Cap for a drone's 10 litre chemical tank, opened at every refill with wet gloves; 200 a year. Measure heights from the tank's roof.

The neck's rim is at 15 mm, with a 40 mm bore. Its outside thread, 48 x 2, runs from 6 to 15 mm, above a 53 mm flange whose top is at 3 mm. A rubber ring, 48.6 mm outside, 38 inside and 2 thick, stays in the cap and is squeezed by 0.3 mm. While spraying, the pump draws up to 1.7 l/min, so air must get in. We buy a breather for that: it snaps into an 8 mm hole in a 3 mm wall, and its head is 14 mm across and 4 high. The drone's hub plate lies 26 mm above the roof, with a notch of 33 mm radius round the neck's axis, cut into the plate's edge and open on its outer half.

Crop chemicals and 200 a year lead me to HDPE, bored and threaded on a stub of rod, with no mould to pay for. The roof is 3 mm thick, as the breather wants, with its 8 mm hole in the centre.

Under the roof a groove, 49 mm across and 4 high, keeps the rubber ring in place and lets the threading tool run out. The thread fills the 8 mm below it, and about 6.7 mm of that engages, a little over three turns. The cap is 15 mm high, so its skirt stops 1.7 mm above the neck's flange and all the tightening goes into the rubber.

Outside it is 57 mm, which passes the hub's notch with 4.5 mm to spare; with the breather it stays under the plate. That gap is too narrow for fingers, so they reach the cap from the notch's open side. Twelve flutes, 1.2 mm deep, give wet gloves a grip and leave at least 2.8 mm of wall.

The part in CadQuery (millimetres):

```python
"""Filler cap. z = 0 is its lower edge, 4.7 mm above the tank's roof when it is closed."""

import cadquery as cq

BREATHER_HOLE_D = 8
NECK_D = 48
CAP_D, CAP_H, CAP_TOP_T = 57, 15, 3
CAP_FLUTES, CAP_FLUTE_D, CAP_FLUTE_DEEP = 12, 8, 1.2
CAP_RELIEF_D, CAP_RELIEF_W = 49, 4


def half_section(*points):
    """The (radius, z) outline of a turned piece."""
    return cq.Workplane("XZ").polyline(points).close()


roof = CAP_H - CAP_TOP_T
cap = half_section(
    (NECK_D / 2 + 0.3, 0), (CAP_D / 2, 0), (CAP_D / 2, CAP_H - 1), (CAP_D / 2 - 1, CAP_H), (0, CAP_H), (0, roof),
    (CAP_RELIEF_D / 2, roof), (CAP_RELIEF_D / 2, roof - CAP_RELIEF_W), (NECK_D / 2, roof - CAP_RELIEF_W), (NECK_D / 2, 0.3),
).revolve(360, (0, 0, 0), (0, 1, 0))

flutes = (
    cq.Workplane("XY")
    .polarArray((CAP_D + CAP_FLUTE_D) / 2 - CAP_FLUTE_DEEP, 0, 360, CAP_FLUTES)
    .circle(CAP_FLUTE_D / 2)
    .extrude(CAP_H)
)
breather_hole = cq.Workplane("XY").circle(BREATHER_HOLE_D / 2).extrude(CAP_H)

result = cap.cut(flutes).cut(breather_hole)
```
